- Carries a small servo motor in a robot's elbow and lets it slide to tighten its belt.
- Datum: the motor's axis and its flange face.
- Motor: 60 mm square flange, 6 mm thick, 50 mm pilot 3 mm long, four M5 x 12 screws on a 70 mm circle, put in from the motor's side. 1.7 kg.
- Housing: aluminium, with a flat seat 8 mm from the flange face, 87 mm wide and 68 mm high. It has M5 threads 73 mm apart across and 38 mm apart along the belt's pull.
- The motor must move by ±3 mm or more along the height, and be locked with the motor in place.
- Belt: 200 N net at peak, reversing.
- Dry, closed housing.
- 800 a year.

The plate fills the 8 mm between motor and seat. The motor's screws reach only 6 mm into it. That is enough thread for M5 in steel but short in aluminium, so I choose C45.

It measures 85 x 60 mm, which leaves 1 mm on either side of the seat and 4 mm above and below for the travel. Four slots, 5.5 mm wide, give ±3.5 mm along the belt's pull. They lie 36.5 mm from the axis, so the screw heads clear the 60 mm motor by about 2 mm and can be tightened with it in place. Four M5 screws clamp far harder than 200 N of belt pull.

The outline is laser cut. Pilot bore, threads and slots are then machined, because the 50 mm bore has to centre the motor and a laser edge is too rough for that. The plate is blackened, since paint would settle under the clamped faces.

The part in FreeCAD (millimetres):

```python
"""Motor plate."""

import math
import FreeCAD as App
import Part
from FreeCAD import Vector

FLOOR = Vector(0, 0, 0)  # on the motor's axis, in its flange face
LEAD_IN = 0.5  # chamfer on seats and spigots
CLEARANCE = {3: 3.4, 4: 4.5, 5: 5.5, 6: 6.6, 8: 9, 10: 11, 12: 13.5}
UP = Vector(0, 0, 1)


def polar(radius, angle):
    return radius * math.cos(math.radians(angle)), radius * math.sin(math.radians(angle))


def circle_of(centre, diameter, count):
    """Evenly spaced points; they straddle the x axis."""
    return [centre + Vector(*polar(diameter / 2, 180 / count + 360 * k / count), 0) for k in range(count)]


def seat(d, depth):
    """A bore with a lead-in at its mouth."""
    r = d / 2
    corners = [(0, 0), (r + LEAD_IN, 0), (r, LEAD_IN), (r, depth), (0, depth), (0, 0)]
    profile = Part.Face(Part.makePolygon([Vector(x, 0, z) for x, z in corners]))
    return profile.revolve(Vector(0, 0, 0), UP, 360)


def slot(d, length, depth):
    """An oblong pocket along y; length is between the centres of its ends."""
    r, h = d / 2, length / 2
    a, b, c, e = Vector(r, -h, 0), Vector(r, h, 0), Vector(-r, h, 0), Vector(-r, -h, 0)
    wire = Part.Wire([
        Part.LineSegment(a, b).toShape(),
        Part.Arc(b, Vector(0, h + r, 0), c).toShape(),
        Part.LineSegment(c, e).toShape(),
        Part.Arc(e, Vector(0, -h - r, 0), a).toShape(),
    ])
    return Part.Face(wire).extrude(UP * depth)


WRIST_MOTOR = dict(pilot=50, pcd=70, screw=5)
MOTOR_PLATE = dict(width=85, height=60, thick=8, corner=8, screws=(73, 38), slide=7)  # the plate slides on the housing's seat, with the motor fast on it, to tighten the belt


def grid(centre, span):
    return [centre + Vector(x * span[0] / 2, y * span[1] / 2, 0) for x in (-1, 1) for y in (-1, 1)]


width, height, thick = MOTOR_PLATE["width"], MOTOR_PLATE["height"], MOTOR_PLATE["thick"]

plate = Part.makeBox(width, height, thick, Vector(-width / 2, -height / 2, 0))
plate = plate.makeFillet(MOTOR_PLATE["corner"], [e for e in plate.Edges if e.BoundBox.ZLength > thick / 2])

# motor pilot
cuts = [seat(WRIST_MOTOR["pilot"], thick + 0.3).translated(FLOOR)]
# motor screws
cuts += [Part.makeCylinder(WRIST_MOTOR["screw"] / 2, thick + 2, p) for p in circle_of(FLOOR, WRIST_MOTOR["pcd"], 4)]
# slots
cuts += [slot(CLEARANCE[5], MOTOR_PLATE["slide"], thick + 0.3).translated(p) for p in grid(FLOOR, MOTOR_PLATE["screws"])]

result = plate.cut(cuts).removeSplitter()
Part.show(result)
```
